This panel closes the end of a steel tap box next to its live contacts. Measured from the outer face of the box's back and from its underside, it fits between 1.5 and 230 mm in depth and between 3 and 240.5 mm in height; a window in the back, 63 to 191 mm up, runs out to this end and needs an edge here, and the live contacts begin 38 mm in from the panel's outer face. Two M5 cover screws enter from the front 11 mm in, at heights of 21.75 and 221.75 mm, two insulator screws 20 mm in, at 43 and 200.5 mm, need a straight driver way of 16 mm, and a hook on the outside may carry the whole 109 N box while it is hung up; 1,500 a year.

Four walls meet this panel, so it is a shallow tray: 1.5 mm S235 with a 20 mm flange on every side, turret punched and bent, then spot welded and powder coated. The corners are notched 3 mm so that neighbouring bends do not run into each other.

Each flange has a job:
- The rear one closes the open side of the window. It ends 18 mm from the live contacts, so it should not grow wider.
- The upper and lower ones lap on roof and floor for the welds.
- The front one has two 6.4 mm holes for M5 clinch nuts, because 1.5 mm sheet is too thin to hold an M5 thread.

The insulator's screws lie exactly under the front flange's edge. Two half-round notches, 16 mm wide and 8 mm deep, let the driver reach them straight from the front.

The part in FreeCAD (millimetres):

```python
"""Jaw end. The origin is the middle of its outer face; x points to the box's front, y down and z into the box."""

import FreeCAD as App
import Part
from FreeCAD import Vector

DEPTH = 230
HEIGHT = 242
T = 1.5  # sheet of the box, and its inside bend radius
LAP = 20  # flanges
COVER_SCREW_IN, COVER_SCREW_PITCH = 11, 200
DRIVER_WAY = 16  # straight way to the insulator's screws
END_W, END_H = DEPTH - T, HEIGHT - 3 * T
END_Z = 2 * T + END_H / 2
JAW_Z = 127
BRACKET_HOLE = 40
MOUNT_X = -15
MOUNT_PITCH = 100
MOUNTS = [(MOUNT_X + side * MOUNT_PITCH / 2, z - JAW_Z) for z in (2 * T + BRACKET_HOLE, HEIGHT - T - BRACKET_HOLE) for side in (-1, 1)]
CLINCH = {5: (6.4, 8.7, 2), 6: (8.7, 11, 4)}  # shank, body, height


def rounded_block(across, along, bottom, top, r):
    """Block centred on the z axis, its two bottom edges along y rounded with radius r."""
    block = Part.makeBox(across, along, top - bottom, Vector(-across / 2, -along / 2, bottom))
    edges = [e for e in block.Edges if abs(e.CenterOfMass.y) < 1e-6 and abs(e.CenterOfMass.z - bottom) < 1e-6]
    return block.makeFillet(r, edges)


def bent(across, along, lip):
    """Sheet on z = 0 with a flange folded up at each end of x, with inside radius T."""
    outside = rounded_block(across, along, 0, lip, 2 * T)
    inside = rounded_block(across - 2 * T, along, T, lip, T)
    return outside.cut(inside)


def pan(width, height, lip):
    """Sheet on z = 0 with four flanges folded up and notched corners."""
    sides = bent(width, height - 4 * T, lip)
    ends = bent(height, width - 4 * T, lip).rotated(Vector(0, 0, 0), Vector(0, 0, 1), 90)
    return sides.fuse(ends).removeSplitter()


def flange_hole(r, y, z):
    """Cutter through the flange at +x."""
    return Part.makeCylinder(r, T, Vector(END_W / 2 - T, y, z), Vector(1, 0, 0))


def end_panel():
    # for the cover's clinch nuts
    holes = [flange_hole(CLINCH[5][0] / 2, side * COVER_SCREW_PITCH / 2, COVER_SCREW_IN) for side in (-1, 1)]
    return pan(END_W, END_H, LAP).cut(holes)


# notches in line with the insulator's screws
notches = [flange_hole(DRIVER_WAY / 2, END_Z - JAW_Z - z, LAP) for _, z in MOUNTS[1::2]]

result = end_panel().cut(notches).removeSplitter()
Part.show(result)
```
